This is the spine of a ball launcher's feed column, 5,000 a year: it guides 40.6 mm balls from a pickup wheel up to a guide at height 398, and carries everything else. Positions are (sideways, height) from the column's middle at table level, depths from the plane of the balls' centres: the wheel turns about (0, 74), carries the balls on a 42 mm radius and releases them at 45 degrees toward the upright line above its axis; M5 bolts at (±95, 128) point forward from a hopper wall 46 mm behind, which leans back 1.5 degrees as it rises, and the column drops over them and is held by wing nuts; a gear plate is screwed on 37.5 behind at (32, 44), (32, 150), (−46, 46) and (−49, 92), a circuit board 33 behind at (±22, 235 and 281), and the guide at (±16, 388) 34.8 behind and (±24.8, 393) 2 in front. A scoop at (±40, 13.5) and a check spring at (61, 110) also seat 2 in front, a clear cover clips on, and lifting by the head puts 30 N upward 119 in front. A socket cover is screwed on 33 behind at (0, 223 and 301), and a ball switch 2 in front at (−26.4, 353.8 and 360.3). Two 4 mm gear posts are held between gear plate and column at (−15.6, 107.4) and (−22.6, 133.6), the feed motor, 24.4 mm across, reaches through the column at (−42.1, 140.7), and the leads of motor, switch and a servo on top run to the circuit board.

One ABS moulding does the work of a frame and a ball channel, so the channel's foot and the gear plate's seats stay true to each other. At 5,000 a year a mould for so many features pays.

The plate is 3 mm thick. The channel's 2.5 mm walls stand 42 mm apart at their root, 1.4 mm more than the largest ball, and curve at the foot from the 45 degree release into the upright. A 2 mm high rail behind the balls gives them one line to slide on. Walls toward the front and an 8.5 mm flange toward the rear make a section 36.5 mm deep against the 30 N at the head.

Two arms carry 5.5 mm slots, open below, that drop over the bolts, and their flanges reach back to the hopper's wall. Walls and flange taper away from the plate, so the mould parts in its middle. The front screw bosses are cored from behind, to avoid sink marks.

CAD program (build123d, mm):

```python
"""Back panel. x is sideways and z the height over the table; y runs to the rear, with the balls' centres at y = 49. The bucket is the hopper."""

import math
from functools import cache
from build123d import *

WAY = 21  # half the clear width of the ball's way
WALL, THIN, THICK = 2.5, 2, 3
DRAFT = 1
RIB_DRAFT = 0.6
COVE = 1.2
THIN_COVE = 1
PILOT = {2.2: 1.8, 2.9: 2.4, 3.5: 2.9, 4.2: 3.5}  # at the mouth, for thread-forming screws in plastic
BOSS_D = 6.4
SMALL_BOSS_D = 5.2
PAD_T = 1.5
RIM_Z = 195
FOOT = [(86, -68, 16), (125, 95, 10)]
FOOT_DRAFT = 1.5
BOLT_X = 95
BOLT_Z = 128
BOLT_HOLE = 5.5
PANEL_Y, PANEL_BACK_Y, FLANGE_Y = 72, 75, 83.5
RAIL = 2
WALL_EDGE_Y = 47
COLUMN_TOP, COLUMN_HALF, COLUMN_TAPER = 398, 34.5, 1.5
NECK_Z, SHOULDER_Z, HOUSING_HALF, PANEL_FOOT_Z = 190, 155, 72, 5.5
ARM_END, ARM_HALF = 109, 14
COVER_MARGIN = 3.5
HEEL_X, HEEL_Z, HEEL_SIZE = 20, 13, (2.2, 12)
CLIP_Z = (345, 205, 96)
CLIP_W = 10
SCOOP_SCREW = (40, 13.5)
GUIDE_SCREW = (16, 388)
GUIDE_LUG_SCREW = (24.8, 393)
SWITCH_AT = (-26.4, 357)
SWITCH_HOLES = 6.5
CHECK_SCREW = (61, 110)
CHECK_WIRE = 0.6
CHECK_EYE = 1.9
CHECK_WAY = 152
CHECK_KEY = 6.5
WIRE_SLOT_AT, WIRE_SLOT = (-27.3, 297), (12, 5.5)  # a plug passes through it
SERVO_LEAD_AT = (9, 76.5)  # x, y: down the panel's back
FEED_Z = 74
ORBIT = 42
TURN_OFF = 45
TURN_R = ORBIT / (1 / math.cos(math.radians(TURN_OFF)) - 1)  # the bend from there into the upright channel
CHANNEL_START = (ORBIT + TURN_R) * math.sin(math.radians(TURN_OFF))
BLANK_R, BLANK_ARC = 44, (100.6, 160)  # a rib keeps balls out of the pockets between these angles
GUARD_Y, GUARD_ARC = 30, (150, 204)  # here the pickup ring stands further forward, so that no ball lies on an edge where the fingers come down
MODULE = 0.8
PINION_TEETH, YELLOW_TEETH, GREEN_TEETH, MAIN_TEETH = 12, 40, 56, 80
GREEN_ANGLE, YELLOW_ANGLE, MOTOR_ANGLE = 115, 105, 160  # each from the gear before
POST_D = 4
PLATE_Y = 86.5
PLATE_SCREWS = [(32, -30), (32, 76), (-46, -28), (-49, 18)]
HUB_FLATS = 13
BRACKET_SCREWS = 34
MOTOR_D = 24.4
SOCKET_Z = 258
BOARD_Y = 82
BOARD_SCREWS = (44, 46)
BOX_UP = 4
BOX_SCREWS = 78


def polar(radius, angle, start=(0, 0)):
    return (start[0] + radius * math.cos(math.radians(angle)), start[1] + radius * math.sin(math.radians(angle)))


def rise(run, angle):
    return run * math.tan(math.radians(angle))


def column_half(z):
    """Half the column's width at that height, without the arms; not for the slope between shoulder and neck."""
    return HOUSING_HALF if z < SHOULDER_Z else COLUMN_HALF + rise(COLUMN_TOP - z, COLUMN_TAPER)


def bucket_wall_y(z):
    """The inside of the bucket's rear wall."""
    return FOOT[1][1] - THICK + rise(z - PAD_T, FOOT_DRAFT)


GREEN_AT = polar(MODULE * (MAIN_TEETH + PINION_TEETH) / 2, GREEN_ANGLE)
YELLOW_AT = polar(MODULE * (GREEN_TEETH + PINION_TEETH) / 2, YELLOW_ANGLE, GREEN_AT)
MOTOR_AT = polar(MODULE * (YELLOW_TEETH + PINION_TEETH) / 2, MOTOR_ANGLE, YELLOW_AT)
SWITCH_SCREWS = [(SWITCH_AT[0], SWITCH_AT[1] + s * SWITCH_HOLES / 2) for s in (-1, 1)]
BOARD_HOLES = [(s * BOARD_SCREWS[0] / 2, t * BOARD_SCREWS[1] / 2) for s in (-1, 1) for t in (-1, 1)]
BOX_HOLES = [(0, SOCKET_Z + BOX_UP + s * BOX_SCREWS / 2) for s in (-1, 1)]
CHECK_KEY_AT = polar(CHECK_KEY, CHECK_WAY, CHECK_SCREW)


def facing(y):
    """Sketches in x, z; a positive amount goes toward the front."""
    return Plane.XZ.offset(-y)


def pair(u, v):
    return [(-u, v), (u, v)]


def raised(spots, dz=FEED_Z):
    return [(x, z + dz) for x, z in spots]


def both_sides(corners):
    """The whole outline from the corners of its right half."""
    return [*corners, *[(-c[0], *c[1:]) for c in reversed(corners) if c[0]]]


def rounded_path(points, radii, closed=False):
    """Straights through the points, with an arc at each corner that has a radius."""
    points, runs = [Vector(p) for p in points], []
    for k, (p, r) in enumerate(zip(points, radii)):
        if not r:
            runs.append([p])
            continue
        a, b = (points[k - 1] - p).normalized(), (points[(k + 1) % len(points)] - p).normalized()
        half = math.radians(a.get_angle(b)) / 2
        runs.append([p + a * r / math.tan(half), p + (a + b).normalized() * (r / math.sin(half) - r), p + b * r / math.tan(half)])
    edges = []
    for run, after in zip(runs, runs[1:] + [runs[0] if closed else None]):
        edges += [Edge.make_three_point_arc(*run)] if len(run) == 3 else []
        edges += [Edge.make_line(run[-1], after[0])] if after else []
    return Wire(edges)


def outline(corners, inset=0, mode=Mode.ADD):
    """A polygon of corners (u, v) or (u, v, radius) in the open sketch, its sides moved in by inset."""
    given = [Vector(c[:2]) for c in corners]
    turning = Vector(0, 0, math.copysign(1, sum(a.cross(b).Z for a, b in zip(given, given[1:] + given[:1]))))
    inward = [turning.cross(b - a).normalized() for a, b in zip(given, given[1:] + given[:1])]
    points, radii = [], []
    for k, corner in enumerate(corners):
        a, b = inward[k - 1], inward[k]
        points.append(given[k] + (a + b) * inset / (1 + a.dot(b)))
        radii.append(max(corner[2] - inset * math.copysign(1, a.cross(b).dot(turning)), 0) if corner[2:] and corner[2] else 0)
    add(Face(rounded_path(points, radii, closed=True)), mode=mode)


def drafted(part, amount, angle=DRAFT, mode=Mode.ADD):
    """Extrudes the pending sketch with its sides leaning in by the angle (out, if it is negative)."""
    plane = part.pending_face_planes[0]
    root = Plane(plane.origin, z_dir=plane.z_dir * math.copysign(1, amount))
    solids = extrude(amount=amount, mode=Mode.PRIVATE).solids()
    add([s.draft([f for f in s.faces() if abs(f.normal_at().dot(root.z_dir)) < 0.5], root, angle) for s in solids], mode=mode)


def posts(plane, spots, d, amount, angle=RIB_DRAFT, mode=Mode.ADD):
    """Round bosses, d across on the plane, that narrow by the angle."""
    way, tip = plane.z_dir * math.copysign(1, amount), d / 2 - rise(abs(amount), angle)
    roots = [Plane(plane.from_local_coords(spot), z_dir=way) for spot in spots]
    add([Solid.make_cone(d / 2, tip, abs(amount), r) if angle else Solid.make_cylinder(d / 2, abs(amount), r) for r in roots], mode=mode)


def holes(plane, spots, d, amount, angle=0):
    posts(plane, spots, d, amount, angle, Mode.SUBTRACT)


def pilots(plane, spots, screw, amount):
    """Pilot holes with a lead-in for thread-forming screws."""
    holes(plane, spots, PILOT[screw], amount, RIB_DRAFT)
    holes(plane, spots, PILOT[screw] + 0.7, math.copysign(0.5, amount), 45)


def edges_on(plane, edges):
    """Those of the edges that lie in a sketch plane."""
    return [e for e in edges if all(abs(plane.to_local_coords(e @ t).Z) < 0.005 for t in (0, 0.5, 1))]


def faces_on(plane, part):
    """The part's faces in a sketch plane, the largest first."""
    return part.faces().filter_by(lambda f: edges_on(plane, f.edges()) == list(f.edges())).sort_by(SortBy.AREA, reverse=True)


def cove(part, plane, radius):
    """Rounds the inside corners of all that rises from the part's faces in a sketch plane."""
    solid, roots = part.solid(), []
    for face in faces_on(plane, part):
        for edge in face.edges():
            beside_it = [f for f in solid.faces() if f != face and edge in f.edges()][0]
            roots += [edge] * ((beside_it.center() - edge @ 0.5).dot(face.normal_at()) > 0 and abs(beside_it.normal_at(edge @ 0.5).dot(plane.z_dir)) < 0.5)
    fillet(roots, radius)


def ball_track(shift, start, top):
    """The ball's way up from the angle start on the pickup circle, shifted to its outside; in the open line builder."""
    CenterArc((0, FEED_Z), ORBIT + shift, start, TURN_OFF - start)
    CenterArc((TURN_R, FEED_Z + CHANNEL_START), TURN_R - shift, 180, TURN_OFF)
    Line((shift, FEED_Z + CHANNEL_START), (shift, top))


def column_corners(margin, foot):
    """The right half of the column's outline above the given corners."""
    return [*foot, (HOUSING_HALF - margin, SHOULDER_Z - margin / 2, 10), (column_half(NECK_Z) - margin, NECK_Z - margin / 2, 10), (COLUMN_HALF - margin, COLUMN_TOP)]


def arm_corners(inner):
    """A mounting arm from x = inner outward, with the slot that drops over the bolt."""
    low, high, slot = BOLT_Z - ARM_HALF, BOLT_Z + ARM_HALF, BOLT_HOLE / 2
    return [(inner, low), (BOLT_X - slot, low, 3.5), (BOLT_X - slot, BOLT_Z + 2.5, 2.6), (BOLT_X + slot, BOLT_Z + 2.5, 2.6), (BOLT_X + slot, low, 3.5),
            (ARM_END, low, 4), (ARM_END, high, 4), (inner, high)]


def clip_spots():
    return [(s * (column_half(z) - COVER_MARGIN), z) for z in CLIP_Z for s in (-1, 1)]


@cache
def make_back_panel():
    foot, reach = [(HOUSING_HALF, PANEL_FOOT_Z, 36)], PANEL_Y - WALL_EDGE_Y
    with BuildPart() as panel:
        with BuildSketch(facing(PANEL_BACK_Y)):
            outline(both_sides(column_corners(0, foot + arm_corners(HOUSING_HALF))))
        extrude(amount=THICK)
        with BuildSketch(facing(PANEL_BACK_Y)):  # stiffening flange
            outline(both_sides(column_corners(0, foot)))
            outline(both_sides(column_corners(0, foot)), THIN, Mode.SUBTRACT)
        drafted(panel, PANEL_BACK_Y - FLANGE_Y)
        with BuildSketch(facing(PANEL_BACK_Y)):  # the arms' flanges reach the bucket's wall
            outline(arm_corners(HOUSING_HALF - WALL))
            outline(arm_corners(HOUSING_HALF - WALL), 2.2, Mode.SUBTRACT)
            mirror(about=Plane.YZ)
        drafted(panel, PANEL_BACK_Y - bucket_wall_y(RIM_Z), RIB_DRAFT)
        split(bisect_by=Plane((0, bucket_wall_y(BOLT_Z), BOLT_Z), z_dir=(0, -1, rise(1, FOOT_DRAFT))))
        cove(panel, facing(PANEL_BACK_Y), THIN_COVE)
        with BuildSketch(facing(PANEL_BACK_Y)):  # gap for the servo's lead and plug
            with Locations((SERVO_LEAD_AT[0], COLUMN_TOP)):
                Rectangle(WIRE_SLOT[0], 4 * THIN)
        drafted(panel, PANEL_BACK_Y - FLANGE_Y, -DRAFT, Mode.SUBTRACT)
        with BuildSketch(facing(PANEL_BACK_Y)):  # flat seats for the barbs of the cover's clips
            with Locations(clip_spots()):
                Rectangle(2.4, CLIP_W + 2)
        drafted(panel, -THIN_COVE, -DRAFT, Mode.SUBTRACT)
        with BuildSketch(facing(PANEL_Y)):  # pickup ring and right wall of the channel
            with BuildLine():
                ball_track(WAY + WALL / 2, GUARD_ARC[0] - 360, COLUMN_TOP - THICK)
                offset(amount=WALL / 2)
            make_face()
        drafted(panel, PANEL_Y - GUARD_Y, RIB_DRAFT)
        with BuildSketch(facing(WALL_EDGE_Y)):  # only the guard, where the fingers come down, keeps that height
            Rectangle(4 * HOUSING_HALF, 2 * COLUMN_TOP)
            outline([polar(r, angle, (0, FEED_Z)) for r, angle in ((0, 0), (2 * WAY + ORBIT, GUARD_ARC[0] - 5), (2 * WAY + ORBIT, GUARD_ARC[1]))], mode=Mode.SUBTRACT)
        drafted(panel, WALL_EDGE_Y - GUARD_Y + 1, -DRAFT, Mode.SUBTRACT)
        with BuildSketch(facing(PANEL_Y)):  # left wall, whose foot strips the balls off the wheel
            with BuildLine():
                CenterArc((TURN_R, FEED_Z + CHANNEL_START), TURN_R + WAY + WALL / 2, 180, TURN_OFF - 2)
                Line((-WAY - WALL / 2, FEED_Z + CHANNEL_START), (-WAY - WALL / 2, COLUMN_TOP - THICK))
                offset(amount=WALL / 2)
            make_face()
        drafted(panel, reach, RIB_DRAFT)
        with BuildSketch(facing(PANEL_Y)):  # rib where the fingers come down
            with BuildLine():
                CenterArc((0, FEED_Z), BLANK_R, BLANK_ARC[0], BLANK_ARC[1] - BLANK_ARC[0])
                offset(amount=WALL / 2)
            make_face()
        drafted(panel, reach, RIB_DRAFT)
        with BuildSketch(facing(PANEL_Y)):  # rail behind the balls
            with BuildLine():
                ball_track(0, -180, COLUMN_TOP - WALL)
                offset(amount=THIN / 2)
            make_face()
        drafted(panel, RAIL, 3)
        cove(panel, facing(PANEL_Y), COVE)
        key_w = 2 * CHECK_EYE - CHECK_WIRE - 0.1
        with BuildSketch(facing(PANEL_Y)):  # a web on the check spring's boss, and on it a key between leg and tail
            with Locations(CHECK_KEY_AT):
                SlotOverall(8.6, key_w + 0.8, rotation=CHECK_WAY)
        drafted(panel, reach, RIB_DRAFT)
        with BuildSketch(facing(WALL_EDGE_Y)):
            with Locations(CHECK_KEY_AT):
                SlotOverall(5.2, key_w, rotation=CHECK_WAY)
        drafted(panel, 1.5)
        with BuildSketch(facing(PANEL_BACK_Y)):  # heels against the bucket's wall
            with Locations(pair(HEEL_X, HEEL_Z)):
                Rectangle(*HEEL_SIZE)
        drafted(panel, PANEL_BACK_Y - bucket_wall_y(PANEL_FOOT_Z), RIB_DRAFT)
        with BuildSketch(facing(PANEL_Y)):  # ties the switch's bosses to the wall
            with Locations(SWITCH_AT):
                Rectangle(-SWITCH_AT[0] - WAY - WALL / 2, SWITCH_HOLES + SMALL_BOSS_D + 0.4, align=(Align.MIN, Align.CENTER))
        drafted(panel, reach, RIB_DRAFT)
        for spots, screw, d in ((pair(*SCOOP_SCREW) + pair(*GUIDE_LUG_SCREW) + [CHECK_SCREW], 2.9, BOSS_D), (SWITCH_SCREWS, 2.2, SMALL_BOSS_D)):
            posts(facing(PANEL_Y), spots, d, reach)
            pilots(facing(WALL_EDGE_Y), spots, screw, -10)
            holes(facing(PANEL_BACK_Y), spots, d - 3, reach + THICK - 11.5, RIB_DRAFT)
        for spots, y in ((raised(PLATE_SCREWS), PLATE_Y), (raised(BOARD_HOLES, SOCKET_Z) + BOX_HOLES, BOARD_Y), (pair(*GUIDE_SCREW), FLANGE_Y + 0.3)):
            posts(facing(PANEL_BACK_Y), spots, BOSS_D, PANEL_BACK_Y - y)
            fillet(edges_on(facing(PANEL_BACK_Y), panel.edges(Select.LAST).filter_by(lambda e: e.is_closed)), THIN_COVE)
            pilots(facing(y), spots, 2.9, y - PANEL_Y - 1.5)
        posts(facing(PANEL_BACK_Y), raised([GREEN_AT, YELLOW_AT]), POST_D + 3.6, -2)  # sockets for the gear posts
        holes(facing(PANEL_BACK_Y + 2), raised([GREEN_AT, YELLOW_AT]), POST_D + 0.1, 3)
        with BuildSketch(facing(PANEL_BACK_Y)):  # ways for hub, motor, wires and the cover's clips
            with Locations((0, FEED_Z)):
                Circle(HUB_FLATS / 2 + 2)
            with Locations(raised([MOTOR_AT])):
                RectangleRounded(MOTOR_D + 1.6, BRACKET_SCREWS + 9, 12)
            with Locations(WIRE_SLOT_AT):
                SlotOverall(*WIRE_SLOT, rotation=90)
            with Locations([(x - math.copysign(1.2, x), z) for x, z in clip_spots()]):
                Rectangle(3.2, CLIP_W + 0.6)
        extrude(amount=THICK, mode=Mode.SUBTRACT)
    return panel.part


result = make_back_panel()
```
